On top of a welding robot's forearm an opening of 128 × 108 mm gives access to motors and cables, and this part closes it against spatter and dust. With the opening's centre as datum, six M4 threads lie 64 mm to either side, at 54 mm behind, 0 and 56 mm ahead; the flat rim round the opening is 149 mm wide, and at the middle of its front it ends 74 mm ahead of the datum, where the rounded gap for the wrist begins. The front screw on one side also holds a small clip for a 22 mm conduit, which pulls only lightly; the part rides near the end of the arm, so its weight counts, and 150 are made a year.

Nothing loads this cover but its screws and a light pull from the conduit, so it is a flat sheet with no bends.

5052-H32 at 3.04 mm weighs about 0.17 kg; the same sheet in steel would weigh three times as much at the end of the arm. It is thick enough to stay flat between screws up to 128 mm apart, and to give the clip a firm seat.

The sheet is 146 mm wide, 1.5 mm inside the rim on each side, so no edge sticks out. It covers the opening by 19 mm at the sides and at least 6 mm at the ends. A thin bead of liquid gasket on the rim keeps dust out between the screws. The front edge is drawn in slightly at its middle, to 70.7 mm from the opening's centre, and so stays 3 mm short of the wrist's gap; straight across at 76 mm, it would overhang the gap by 2 mm.

Six 4.5 mm holes take M4 button-head screws. Outline and holes are laser-cut in one pass, then the edges, drawn square, are dressed by 0.5 mm and the lid is painted.

The model, in CadQuery:

```python
"""Fork lid."""

import cadquery as cq

CLEAR = {3: 3.4, 4: 4.5, 5: 5.5, 6: 6.6, 8: 9, 10: 11, 12: 13.5, 16: 18, 20: 22}  # ISO 273
LID_SCREWS = [(u, v) for u in (-54, 0, 56) for v in (-64, 64)]

lid = (
    cq.Workplane("XY")
    .polyline([(-70, -73), (76, -73), (70, 0), (76, 73), (-70, 73)])
    .close()
    .extrude(3.04)
    .edges("|Z and <X")
    .fillet(8)
    .edges("|Z and >X")
    .fillet(5)
    .edges(cq.selectors.NearestToPointSelector((70, 0, 3.04 / 2)))
    .fillet(200)
)
lid = (
    lid.faces(">Z")
    .workplane(origin=(0, 0, 0))
    .pushPoints(LID_SCREWS)
    .hole(CLEAR[4])
)

result = lid
```
